Design the shaft on which a palletizing robot's wrist housing swings at the end of the arm. Measure from the arm's mid-plane, plus towards the side the shaft enters from.

- The arm's hub has a 50 H7 bore from −60 to +60 mm and must not creep on the shaft.
- The housing holds two opposed taper roller bearings, 50 × 80 × 20, from ±78 to ±98. Their play is set at assembly.
- Lip seals for a 60 mm track sit from ±66 to ±74. They are in place before the shaft goes in.
- On the minus side, a loose ring with a 50 mm bore fills −60 to −78 and carries that seal's track.
- An M50 × 1.5 locknut, 14 mm thick, goes outside each bearing. Caps leave 114 mm on each side.

Load is 8 kN across, reversing, through 140° of swing, in dust and wash water. We build 400 a year.

Everything beyond the hub on the minus side must pass through it, so nothing there exceeds 50 mm. The hub seat is 0.04 mm oversize, to be drawn in tight. Beyond it the shaft is 0.02 mm under, so ring and bearing slide on by hand.

On the plus side a 60 mm collar stops against the hub. The minus nut then clamps bearing, ring and hub solid against it. The collar ends at 74 mm, 4 mm short of the plus bearing, so the other nut is free to set the play. A cone from 56 to 60 mm opens the seal's lip as the shaft enters.

The shaft is turned from quenched and tempered 42CrMo4, with its seats ground in line and the seal track hard-chromed against grit. Strength is ample: 4 kN at each bearing, 28 mm outside the hub, gives 9 MPa in a 50 mm section. The ends stop at ±113 mm, inside the caps.

The minus end has a central tapped hole M20, 30 mm deep, for the puller stud that draws the shaft in. The shaft's own minus thread can't do that: it only begins to come out of the hub when 65 of the seat's 118 mm are in. Drawing in takes some 100 kN at 0.04 mm of interference, and a class 10.9 stud M20 bears 200 kN. The stud's nut bears on the hub through a steel sleeve, 51 mm inside and 57 mm outside, which passes through the seal, so that the housing carries none of the pull.

The model, in FreeCAD:

```python
"""Wrist shaft."""

import FreeCAD as App
import Part
from FreeCAD import Vector

LEAD_IN = 0.8
DRAWN_IN, PUSH = 0.04, 0.02  # for what goes in on the standing robot: p6, with a puller stud, and g6, by hand
MAIN_D = 50
MAIN_W = 20
MAIN_NUT = 14
CAGE_ROOM, TRACK_D, NOSE_D = 4, 60, 56  # free behind a cup; under the seals' lips; the most that may touch a cone's small end
HUB_Y = 60
WRIST_CUP = 78
PULLER_HOLE = [(0, 40.7), (8.75, 37.5), (8.75, 30), (10, 30), (10, 0)]  # radius and depth: M20 for the puller stud, drawn at its outside diameter, and its 17.5 drill


def stepped(start, steps, bore=0, edge=LEAD_IN):
    """The profile of a turned piece from z = start through steps (diameter, to z), with both ends chamfered."""
    side, z = [], start
    for d, to in steps:
        side, z = side + [(d / 2, z), (d / 2, to)], to
    (r0, z0), (r1, z1) = side[0], side[-1]
    return [(bore / 2, z0), (r0 - edge, z0), (r0, z0 + edge), *side[1:-1], (r1, z1 - edge), (r1 - edge, z1), (bore / 2, z1)]


def nut_end(d, start, nut):
    """Steps for the relief and the thread of a locknut that bears at start."""
    return [(d, start - 4), (d - 2.4, start - 0.5), (d, start + nut + 1)]


def ramped(profile, length):
    """A profile whose step up to the seal's track is a cone, which opens the lip as the shaft goes in."""
    return [(r, z + length * (r == TRACK_D / 2 > before)) for (r, z), (before, _) in zip(profile, profile[-1:] + profile)]


def wrist_shaft_profile():
    """From the minus end (right) to the plus end (left), with z = 0 in the arm's mid-plane. It is drawn into the hub; the minus nut clamps cone, seal ring and hub against the collar, and the plus one sets the bearings."""
    (_, seat), (relief_d, relief), (_, end) = left = nut_end(MAIN_D, WRIST_CUP + MAIN_W, MAIN_NUT)
    right = [(MAIN_D, -relief), (relief_d, -seat), (MAIN_D - PUSH, 2 - HUB_Y), (MAIN_D + DRAWN_IN, HUB_Y), (NOSE_D, HUB_Y + 1)]
    return ramped(stepped(-end, [*right, (TRACK_D, WRIST_CUP - CAGE_ROOM), *left]), 4)


profile = wrist_shaft_profile()
profile = [(r, profile[0][1] + deep) for r, deep in PULLER_HOLE] + profile[1:]  # in the minus end

points = [Vector(r, 0, z) for r, z in profile]
face = Part.Face(Part.makePolygon(points + points[:1]))

result = face.revolve(Vector(0, 0, 0), Vector(0, 0, 1), 360)
Part.show(result)
```
